We need the bed of a small linear stage, 1,000 a year, for dry indoor use. It ties a guide rail and two upright plates together. Measure x from the far end, y from the centre line.

- Rail: 7 wide, x = 3 to 73, five M2 screws from x = 8 at 15 pitch, entering 3.5 mm. Its block runs 1.5 above the rail's seat.
- Plates, 20 wide: x = 0 to 6 and x = 70 to 80. Their feet are notched 7.06 wide over the rail.
- Each plate is held from below by two M2.5 x 5 cap screws (head 4.5 x 2.5) at x = 3 and 75, y = ±7. The feet are threaded 3.3 deep.
- Customer's M3 screws come from below at x = 15, 40, 65, y = ±7.

A stalled motor pushes its plate along x with 56 N, 15 mm above the foot. That plate must stand square to the rail. Mass budget: 30 g.

Squareness between rail and motor plate is the real task, so the part itself provides the references. A shoulder 1.2 wide and 0.8 high runs from x = 6 to 70 along the rail's flank. Its end at x = 70 and a 4 mm wide abutment on the other side, in line with it, stop the motor plate at two places. At 0.8 high, the shoulder stays 0.7 under the guide block; the abutment lies beyond the block's travel.

The plate is 80 x 20 x 5. Counterbores 2.6 deep sink the 2.5 heads and leave a 2.4 floor, so the screws enter the feet by 2.6 of the 3.3 available. The M3 and M2 threads go right through.

6061-T6 gives about 20 g; steel would give 59. It is milled: underside, outline and holes first, then the rail's seat, shoulder and abutment together. Black anodising protects it.

The part in CadQuery (millimetres):

```python
"""Base."""

import cadquery as cq

WIDTH = 20
EDGE = 0.3  # chamfer on the outer edges of the milled pieces
CLEARANCE = {2: 2.2, 2.5: 2.7}
BASE_L, BASE_T = 80, 5
HOLE_ROWS = 14
MOUNT_THREAD, MOUNT_PITCH = 3, 25
PLATE_THREAD, PLATE_SINK_D, PLATE_SINK = 2.5, 5, 2.6
SHOULDER_W, SHOULDER_H = 1.2, 0.8  # the rail lies against its flank, the plates against its ends
ABUTMENT_L, ABUTMENT_W = 2.5, 4  # in line with the shoulder's end: the two square the motor plate to the rail
RAIL_FIRST, RAIL_PITCH, RAIL_HOLES, RAIL_THREAD = 8, 15, 5, 2
RAIL_W = 7
END_T = 6
PLATE_T = 10
RAIL_AT = RAIL_FIRST + RAIL_PITCH * (RAIL_HOLES - 1) / 2
PLATE_AT = BASE_L - PLATE_T
SHOULDER_L = PLATE_AT - END_T
RAIL_HOLE_SPOTS = [(RAIL_FIRST + k * RAIL_PITCH, 0) for k in range(RAIL_HOLES)]
MOUNT_SPOTS = [(BASE_L / 2 + k * MOUNT_PITCH, s * HOLE_ROWS / 2) for k in (-1, 0, 1) for s in (-1, 1)]
PLATE_SPOTS = [(x, s * HOLE_ROWS / 2) for x in (END_T / 2, PLATE_AT + PLATE_T / 2) for s in (-1, 1)]
ON_FACE = (True, True, False)

base = (
    cq.Workplane("XY")
    .box(BASE_L, WIDTH, BASE_T, centered=(False, True, False))
    .edges("|Z")
    .chamfer(EDGE)
    .faces("|Z")
    .edges()
    .chamfer(EDGE)
)

shoulder = cq.Workplane("XY", origin=(RAIL_AT, (RAIL_W + SHOULDER_W) / 2, BASE_T)).box(
    SHOULDER_L, SHOULDER_W, SHOULDER_H, centered=ON_FACE
)
abutment = cq.Workplane("XY", origin=(PLATE_AT - ABUTMENT_L / 2, -HOLE_ROWS / 2, BASE_T)).box(
    ABUTMENT_L, ABUTMENT_W, SHOULDER_H, centered=ON_FACE
)

result = (
    base.union(shoulder)
    .union(abutment)
    .faces("<Z")
    .workplane(origin=(0, 0, 0))
    .pushPoints(MOUNT_SPOTS)
    .hole(MOUNT_THREAD)
    .faces("<Z")
    .workplane(origin=(0, 0, 0))
    .pushPoints(RAIL_HOLE_SPOTS)
    .hole(RAIL_THREAD)
    .faces("<Z")
    .workplane(origin=(0, 0, 0))
    .pushPoints(PLATE_SPOTS)
    .cboreHole(CLEARANCE[PLATE_THREAD], PLATE_SINK_D, PLATE_SINK)
)
```
